Inside a serving robot's head, one plate ties everything to the neck. Sizes are in mm from the neck's axis, x forward.

- Neck below: a 76 mm spigot, 2.5 high, and M4 threads on a 90 circle at 45 degrees.
- Head cover: four bosses under the plate with M3 threads at (±86, ±40).
- Tray above: four pillars, screwed down from above with M4 at (±60, ±64).
- Camera bar above: M4 threads in its foot at (114, ±20), screwed from below.
- The cameras, already mounted, reach to x 145. Plate and cameras go in together from above through an oval opening, 262 long and 196 wide, so they are lowered 27 mm further back and then moved forward.
- Load: people lift the robot by its head cover, with 392 N shared by the bosses. The tray carries 20 N.
- Five a year.

Getting the plate in decides its outline. The cameras reach to 145 mm and the opening only to 131, so the whole group goes down 27 mm further back. The plate therefore runs from -96 to 124 mm. Shifted back, its rear edge is at -123, just inside the opening. It is 156 mm wide, and a square corner would strike the oval there, so the corners have a 45 mm radius.

It is flat, so it is laser-cut from 4 mm aluminium 5052, and its small holes are drilled and tapped. A 76.3 mm hole centres it on the neck and lets the camera leads through. Only the tray's four M4 holes are threaded. The others are clearance holes, because their threads are in the neighbours.

When the robot is lifted, the two front bosses push up with 196 N, 54 mm beyond the neck's screws. That is 10,600 N mm. Even on the 212 mm³ beside the central hole it makes 50 MPa, so 4 mm is enough.

The part in CadQuery (millimetres):

```python
"""Head plate."""

import math
import cadquery as cq

CLEAR = {3: 3.4, 4: 4.5, 5: 5.5, 6: 6.6}
HEAD_BOSSES = (86, 40)
PILLARS = (60, 64)
NECK_PCD = 90
NECK_SPIGOT_D = 76
HEAD_PLATE_T, HEAD_PLATE_X, HEAD_PLATE_W = 4, (-96, 124), 156
BAR_X = 110
BAR_T = 8
BAR_SCREWS = 40


def corners(x, y):
    return [(x, y), (-x, y), (-x, -y), (x, -y)]


def circle_of(pcd, count, start=0):
    return [(pcd / 2 * math.cos(a), pcd / 2 * math.sin(a)) for a in (math.radians(start + 360 * k / count) for k in range(count))]


NECK_SCREWS = circle_of(NECK_PCD, 4, 45)
BAR_HOLES = [(BAR_X + BAR_T / 2, side * BAR_SCREWS / 2) for side in (-1, 1)]

plate = (
    cq.Workplane("XY")
    .center(sum(HEAD_PLATE_X) / 2, 0)
    .rect(HEAD_PLATE_X[1] - HEAD_PLATE_X[0], HEAD_PLATE_W)
    .extrude(HEAD_PLATE_T)
    .edges("|Z")
    .fillet(45)
)
for places, d in (([(0, 0)], NECK_SPIGOT_D + 0.3), (NECK_SCREWS + BAR_HOLES, CLEAR[4]), (corners(*HEAD_BOSSES), CLEAR[3]), (corners(*PILLARS), 4)):
    plate = plate.faces(">Z").workplane(origin=(0, 0, 0)).pushPoints(places).hole(d)

result = plate
```
